Design the wheel that drives a toy robot's rubber-like track. There are four to a robot, 240,000 a year.

Datum: the outer face of the pivot's 28 mm flange, on the axis, z outward. The pivot has a 5.2 mm post, whose two springy barbs (6 mm across) hold down a seat at z 9.5 and need a 6.8 mm recess up to z 11.5. A key on the flange, 1.8 mm wide, 8.8 mm long across the axis and 2 mm high, gives the drive: 0.41 N m at worst. The wheel must not rattle on the flange.

The track is a ladder with 4.6 mm round rungs at a 14.45 mm pitch. Its windows are 7.4 mm wide, centred on z 7.9. Fourteen pitches go round. The set's pegs should also fit the wheel's face, in 2.2 mm holes on a 10 mm grid, with the axis midway between four of them. The pegs' barbs catch behind the holes, 5 mm below the face.

Fourteen pitches of 14.45 mm put the rungs' middles at a radius of 32.2 mm. The rim is therefore round at 32.2 − 2.3 = 29.9 mm, and the rungs lie on it.

The 14 teeth are 6.8 mm wide, which leaves 0.3 mm a side in the windows. They narrow from 7.2 mm at the rungs' circle to 4.2 mm near the tip, so that they enter a slack track easily.

I mould the wheel in ABS as an open-backed shell with four spokes. Its hub, with a 5.4 mm bore, is exactly 9.5 mm long from flange to seat, so there is no end play. A ring of 19.6 mm bears on the flange and keeps the wheel upright.

A keyway 2.05 mm wide takes the drive. At a lever of about 3.45 mm, 410/6.9 = 59 N presses on each side, roughly 24 MPa. Twenty-four peg holes have tubes behind them.

CAD program (FreeCAD, mm):

```python
"""Sprocket. z = 0 is the open back of the toothed rim, 4.5 mm outward of the brief's datum; the flange's face is at z = -4.5."""

import FreeCAD as App
import Part
from FreeCAD import Vector
from math import atan2, cos, degrees, hypot, pi, radians, sin, sqrt, tan

CELL = 10  # hole grid
WALL = 1.4
DRAFT, FIT_DRAFT = 1, 0.6
EDGE, LEAD_IN = 0.4, 0.3
PEG_HOLE, PEG_BOSS, HOLE_DEPTH = 2.2, 4.1, 5
GEAR_T = 7
TOOTH_WALL = 1.1
HUB, BORE, EYE, SEAT_H = 8.8, 5.4, 6.8, 5  # the barbs catch on a seat at the foot of the eye
THRUST_R, THRUST_T = 9.8, 1  # a ring on the wheel's back bears on the pivot's flange and keeps the wheel upright
FLANGE_T = 1.5
SPROCKET_TEETH = 14
TRACK_R = 32.2
SPROCKET_ROOT, SPROCKET_GAP = 29.9, 6
SPROCKET_TOOTH = ((-4.5, 9, 6.8, 1), (-2.6, 8.6, 6.8, 1.2), (0, 7.2, 6.7, 1.5), (1.4, 5.8, 6.4, 1.5), (2.1, 4.2, 5.9, 1.2))
SPROCKET_ROOM = ((-5, 6.2, 5.5, 0.6), (-2.6, 6, 5.5, 0.6), (-0.6, 5, 5.4, 0.6), (0.9, 3.6, 5, 0.6))
KEY_W, KEY_H, SPOKE, SPOKE_H = 1.8, 2, 1.3, 4.5
ORIGIN, Z_AXIS = Vector(0, 0, 0), Vector(0, 0, 1)


def turned(*points):
    """A solid of revolution about z through (radius, z) points."""
    section = Part.makePolygon([Vector(r, 0, z) for r, z in points + points[:1]])
    return Part.makeSolid(Part.Face(section).revolve(ORIGIN, Z_AXIS, 360).Shells[0])


def polar(shape, count, start=0):
    """Copies of a shape, evenly spaced about z."""
    return [shape.rotated(ORIGIN, Z_AXIS, start + k * 360 / count) for k in range(count)]


def tapered(x0, x1, y0, y1, z, height, draft=DRAFT):
    """An oblong at z, drawn up (or down, if height is negative) with draft."""
    inset = lean(abs(height), draft)
    return Part.makeLoft([oblong(x0, x1, y0, y1, z), oblong(x0 + inset, x1 - inset, y0 + inset, y1 - inset, z + height)], True, True)


def lean(height, draft=FIT_DRAFT):
    return height * tan(radians(draft))


def oblong(x0, x1, y0, y1, z):
    return Part.makePolygon([Vector(x0, y0, z), Vector(x1, y0, z), Vector(x1, y1, z), Vector(x0, y1, z), Vector(x0, y0, z)])


def grid(radius):
    """The peg holes that a gear of this root radius has room for."""
    line = [(k + 0.5) * CELL for k in range(-3, 3)]
    return [(x, y) for x in line for y in line if hypot(x, y) < radius - 2]


def peg_hole():
    r = PEG_HOLE / 2
    return turned((0, 0), (r + LEAD_IN / 2, 0), (r + lean(HOLE_DEPTH - LEAD_IN), -LEAD_IN), (r, -HOLE_DEPTH), (0, -HOLE_DEPTH))


def peg_tube():
    """The tube behind a peg hole, from within the wall down to where the barb catches"""
    return turned((0, -HOLE_DEPTH), (PEG_BOSS / 2, -HOLE_DEPTH), (PEG_BOSS / 2 + lean(HOLE_DEPTH - WALL / 2, DRAFT), -WALL / 2), (0, -WALL / 2))


def tooth_section(width, height, edge, below):
    """A tooth's outline in XY, its two top corners rounded."""
    top = width / 2 - lean(height, DRAFT)
    slant = atan2(width / 2 - top, height + below)
    cx, cy = top - edge * tan((pi / 2 - slant) / 2), height - edge
    right = [Vector(cx + edge * cos(a), cy + edge * sin(a), 0) for a in (slant, (slant + pi / 2) / 2, pi / 2)]
    left = [Vector(-p.x, p.y, 0) for p in reversed(right)]
    foot_left, foot_right = Vector(-width / 2, -below, 0), Vector(width / 2, -below, 0)
    curves = [
        Part.LineSegment(foot_left, foot_right),
        Part.LineSegment(foot_right, right[0]),
        Part.Arc(*right),
        Part.LineSegment(right[2], left[0]),
        Part.Arc(*left),
        Part.LineSegment(left[2], foot_left),
    ]
    return Part.Wire([curve.toShape() for curve in curves])


def tooth(rows, radius, below=0):
    """A long round-backed tooth along +x, or the room inside one."""
    tilt = lean(2, DRAFT)
    upright = App.Rotation(Vector(0, 1, 0), Vector(-tilt, 0, 1), Vector(1, 0, tilt), "ZXY")
    sections = []
    for along, width, height, edge in rows:
        section = tooth_section(width, height, edge, below)
        section.Placement = App.Placement(Vector(radius + along, 0, 0), upright)
        sections.append(section)
    return Part.makeLoft(sections, True, False, False, 8)


def root_disc(root, height):
    """A round disc with draft and a chamfered top edge."""
    top = root - lean(height, DRAFT)
    return turned((0, 0), (root, 0), (top + lean(EDGE, DRAFT), height - EDGE), (top - EDGE, height), (0, height))


def toothed_shell(teeth, radius, root, rows, room_rows, start=0):
    """An open-backed wheel, its rim following the teeth, with a tube behind each peg hole."""
    one, room = tooth(rows, radius), tooth(room_rows, radius, below=0.5)
    # the discs' seams lie within the first tooth
    disc = root_disc(root, GEAR_T).rotated(ORIGIN, Z_AXIS, start)
    hollow = root_disc(root - TOOTH_WALL, GEAR_T - WALL).rotated(ORIGIN, Z_AXIS, start)
    tube, hole = peg_tube(), peg_hole()
    shell = disc.multiFuse(polar(one, teeth, start)).removeSplitter()
    shell = shell.cut(hollow).cut(polar(room, teeth, start))
    places = grid(root + 0.1)
    # each tube's seam faces outward, where the thrust ring covers it
    tubes = [tube.rotated(ORIGIN, Z_AXIS, degrees(atan2(y, x))).translated(Vector(x, y, GEAR_T)) for x, y in places]
    holes = [hole.translated(Vector(x, y, GEAR_T)) for x, y in places]
    return shell.multiFuse(tubes).cut(holes).removeSplitter()


def hub(low):
    """The tube that sits on the pivot's post, from low up to the wheel's face."""
    return turned((0, low), (HUB / 2 - 0.3, low), (HUB / 2, GEAR_T - WALL / 2), (0, GEAR_T - WALL / 2))


def thrust_ring(low):
    """A wide ring round the four inner holes, as long as the hub, and a rib from the hub to each of their tubes"""
    top, inner = GEAR_T - WALL / 2, THRUST_R - THRUST_T
    ring = turned((inner, low), (THRUST_R, low), (THRUST_R + lean(top - low, DRAFT), top), (inner - lean(top - low, DRAFT), top))
    rib = tapered(BORE / 2, CELL / sqrt(2) - PEG_HOLE / 2 - LEAD_IN, -PEG_HOLE / 2, PEG_HOLE / 2, top, WALL / 2 - HOLE_DEPTH)
    return [ring, *polar(rib, 4, 45)]


def snap_bore(low):
    return turned((0, low), (BORE / 2 + LEAD_IN, low), (BORE / 2 + lean(SEAT_H - low - LEAD_IN), low + LEAD_IN), (BORE / 2, SEAT_H), (EYE / 2, SEAT_H), (EYE / 2, GEAR_T), (0, GEAR_T))


def make_sprocket():
    low = FLANGE_T - SPROCKET_GAP
    shell = toothed_shell(SPROCKET_TEETH, TRACK_R, SPROCKET_ROOT, SPROCKET_TOOTH, SPROCKET_ROOM, 90)
    tube, eye = hub(low), snap_bore(low)
    thrust = thrust_ring(low)
    spoke = tapered(THRUST_R - THRUST_T / 2, SPROCKET_ROOT - TOOTH_WALL / 2, -SPOKE / 2, SPOKE / 2, GEAR_T - WALL, -SPOKE_H, FIT_DRAFT)
    part = shell.multiFuse([tube, *thrust]).removeSplitter()
    part = part.multiFuse(polar(spoke, 4)).removeSplitter()
    key_w = KEY_W + 0.25
    keyway = Part.makeBox(CELL, key_w, KEY_H + 0.2, Vector(-CELL / 2, -key_w / 2, low))
    return part.cut(eye).cut(keyway).removeSplitter()


result = make_sprocket()
Part.show(result)
```
